- Fifteen thousand a year of a loose square shape for a toy lorry, stacked three high by children of three and over.
- Datum: the centre of the upright peg that it drops over. The peg is 6.9 mm in diameter and stands 41.5 mm above the deck; a little of it should show above the stack.
- A headboard stands 28 mm from the datum.
- The next peg is 55.5 mm away, and may carry the same squares.
- The block must turn right round in any place without touching either, and go on either way up.
- Handled, dropped and wiped damp; coatings to EN 71-3.

Corners decide the size, since two squares may turn side by side. A 40 mm square with 3 mm corner radii reaches 27.0 mm from its centre. Two of them take 54.1 mm of the 55.5 mm between pegs.

The 8.2 mm bore lets the block shift 0.65 mm on its peg, enough for easy threading. With both squares shifted towards each other, 0.1 mm is left; against the headboard 0.3 mm is left. That is tight, so paint build-up on the corners and swelling of the wood must be checked.

Thickness follows from the peg: three at 12.5 mm leave a 4 mm tip.

The block is routed from planed beech, drum-sanded and painted. The faces are alike, with edges rounded to 1.5 mm.

The part in OpenSCAD (millimetres):

```openscad
// Square block.

$fn = 96;

BLOCK_T = 12.5;
BLOCK_BORE_D = 8.2;
BLOCK_EDGE_R = 1.5;
BLOCK_CORNER_R = 3;
SQUARE_SIDE = 40;

eps = 0.01;

// A round post with filleted rims, one for each corner of the block.
module corner_post() {
    rim_x = BLOCK_CORNER_R - BLOCK_EDGE_R;
    rotate_extrude()
        hull() {
            square([rim_x, BLOCK_T]);
            for (z = [BLOCK_EDGE_R, BLOCK_T - BLOCK_EDGE_R])
                translate([rim_x, z])
                    circle(r = BLOCK_EDGE_R);
        }
}

// A square stacking block of that side, alike on both faces.
module block(side) {
    corner = side / 2 - BLOCK_CORNER_R;
    difference() {
        hull()
            for (x = [-corner, corner], y = [-corner, corner])
                translate([x, y, 0])
                    corner_post();
        translate([0, 0, -eps])
            cylinder(d = BLOCK_BORE_D, h = BLOCK_T + 2 * eps);
    }
}

block(SQUARE_SIDE);
```
